Everything above a table robot's waist stands on this part. Positions are from the waist axis, x sideways and y front to back.
- Below: the turning hub, 54.5 mm across, with four M4 threads on a 42 mm circle, on the x and y axes. Its 25 mm bore brings up the cables.
- Above: two frame uprights with feet 84 mm long in y, their outer faces at x = ±54. M4 screws come down at (±43, ±34).
- A plastic collar is held by M3 screws from above at (±14, ±37).
- Once the robot is together, nobody can hold a nut underneath.
- Load: 30 N of weight, and 3.1 N m of tilt in any direction.
- Room: 130 x 110 mm.
- Ten a year.

The loads come down at the uprights' feet and leave through a hub half as wide, so the part is a plate in bending. I cut it by laser from 3 mm 5052-H32, 114 x 92 mm with 6 mm corners. That carries the uprights' feet over their whole length, with 3 to 4 mm to spare.

In a sideways tilt one foot pushes with 3.1 / 0.086 + 15 = 51 N. The screws are 15.8 mm outside the hub's edge. Across the 92 mm width that gives 6 x 51 x 15.8 / (92 x 3²) = 6 MPa, so the plate is chosen for stiffness.

Since no nut can be held underneath, clinch nuts are pressed in from below: M4 for the feet in 5.4 mm holes, M3 for the collar in 4.2 mm holes. The hub's screws pass through 4.5 mm holes. The centre hole matches the hub's 25 mm bore.

The model, in FreeCAD:

```python
"""Torso floor."""

import math
import FreeCAD as App
import Part
from FreeCAD import Vector

PLATE = 3
CLEAR_M4 = 4.5
CLINCH = {3: (4.2, 6.3, 1.5), 4: (5.4, 7.9, 2)}  # self-clinching nuts: shank, body, height
WAIST_PCD = 42
LOOM_BORE = 25
UPRIGHT_X = 54
UPRIGHT_FOOT_W = 84
FOOT_SCREW_X = 43
FOOT_SCREW_Y = 34


def bolt_circle(pcd, count=4, start=45):
    turns = [math.radians(start + 360 * k / count) for k in range(count)]
    return [(pcd / 2 * math.cos(a), pcd / 2 * math.sin(a)) for a in turns]


HUB_SCREWS = bolt_circle(WAIST_PCD, start=0)
FOOT_SCREWS = [(s * FOOT_SCREW_X, t * FOOT_SCREW_Y) for s in (1, -1) for t in (1, -1)]
COLLAR_SCREWS = [(s * 14, t * 37) for s in (1, -1) for t in (1, -1)]
FLOOR_SIZE = (2 * UPRIGHT_X + 6, UPRIGHT_FOOT_W + 8, 6)

length, width, radius = FLOOR_SIZE
floor = Part.makeBox(length, width, PLATE, Vector(-length / 2, -width / 2, 0))
corners = [e for e in floor.Edges if abs(e.CenterOfMass.z - PLATE / 2) < 0.01]
floor = floor.makeFillet(radius, corners)

holes = [Part.makeCylinder(LOOM_BORE / 2, PLATE)]
for screws, diameter in (
    (HUB_SCREWS, CLEAR_M4),
    (FOOT_SCREWS, CLINCH[4][0]),
    (COLLAR_SCREWS, CLINCH[3][0]),
):
    holes += [Part.makeCylinder(diameter / 2, PLATE, Vector(x, y, 0)) for x, y in screws]

result = floor.cut(holes)
Part.show(result)
```
